A checkweigher's conveyor carrier is moved up and down the front of a column. While its bolts are out it hangs on a lift screw and wants to tip forward. This part, one on each side, holds it back.

Measure forward from the column's front wall, inward from the side wall's inside face, and up from the base's underside. The side wall runs at least 23 mm past the front wall. Beside it moves the carrier's greased slider, 0.2 to 16.1 forward and 1.5 to 9.5 inward. The slider is 200 long, and travels between heights 250 and 805. With its shims out, the carrier can shift 1.5 sideways. Its cheek lies 9.5 inward. Bolt holes of 7 in the side wall, centred 10 forward, must stay free.

The carrier weighs about 680 N (an estimate), acting 281 in front of the screw. Hosed daily; 600 a year.

Tipping pulls the top of each slider forward with 680 × 281/200/2 = 478 N. A plain bar in front of the slider, welded to the side wall, is all that it takes to hold this.

The bar is 6.35 mm square. Inward, it overlaps the slider by 4.8 mm, and still by 3.3 when the carrier has shifted 1.5 away from it. A 3 mm strip would then have no overlap left, and the carrier could tip out. A gap of 3.1 mm to the carrier's cheek remains, or 1.6 when the carrier has shifted toward the bar.

Its front lies 23 mm out, so it nowhere stands past the side wall's edge, and its back leaves the slider 0.6 mm of play. The bolt holes lie behind it and stay free.

With a length of 555 mm it guides the slider over the whole travel, from 250 to 805. It is 304 stainless, since it gets wet daily, and is simply sawn from square bar.

The model, in CadQuery:

```python
"""Keep strip. Inside a perforated edge; keeps the carrier from tipping out while its bolts are moved.

x runs from the strip's front face back toward the column, y = 0 is the strip's middle, and z is the height above the base's underside"""

import cadquery as cq

PLATE = 6.35
BASE_Z = 125
HEEL_H = 250
HOLE_PITCH = 25
CARRIER_Z = 700  # the slider's top as drawn, above the floor; BASE_Z is the height of the base's underside
CARRIER_UP = 9 * HOLE_PITCH + 5
KEEP_TOP = CARRIER_Z + CARRIER_UP - BASE_Z

strip = (
    cq.Workplane("XY", origin=(0, 0, HEEL_H))
    .box(PLATE, PLATE, KEEP_TOP - HEEL_H, centered=(False, True, False))
)

result = strip
```
